Between a hoist drum and its drive coupling there is a gap to bridge. The part must carry torque and weight across it and leave room inside for the coupling. Measure from the back face of the coupling's ring, toward the drum.

- The ring is 480 mm across with a 340 mm bore, and must be joined to this part at 0.
- The drum's end flange lies from 188 to 213 mm. A second disc lies from 283 to 303. Both must hold this part; the second lies inside a shell of 458 mm bore.
- The coupling's cover, 330 mm across, reaches 13 mm in. Its hub, 260 mm across, reaches 173 mm in.
- Torque 25.6 kN m, peak 48.8. Radial load 58.5 kN, acting 25 mm before the ring's back face.
- Twenty a year, indoors.

A tube suits this job: it carries torque and bending well and leaves its middle free for the coupling. Standard seamless pipe, 406.4 × 16 mm in S355, needs only to be sawn to 320 mm.

Its bore of 374.4 mm clears the coupling's cover by 22 mm all round. Outside, the ring stands 37 mm proud of it, enough for a strong fillet weld. The length takes the pipe through both discs and 17 mm past the second, so that each can be welded to a full surface.

Stress is low. The radial load acts 213 mm from the end flange and bends the pipe by 12.5 kN m, or 7 MPa. Peak torque gives 13 MPa of shear. A thinner pipe would carry this too, but the 16 mm wall gives the welds to ring and discs solid metal. No bore or face is machined on the pipe itself.

The model, in CadQuery:

```python
"""Drum hub."""

import cadquery as cq

HUB_D = 406.4
HUB_WALL = 16
HUB_LENGTH = 320

result = (
    cq.Workplane("XY")
    .circle(HUB_D / 2)
    .circle(HUB_D / 2 - HUB_WALL)
    .extrude(HUB_LENGTH)
)
```
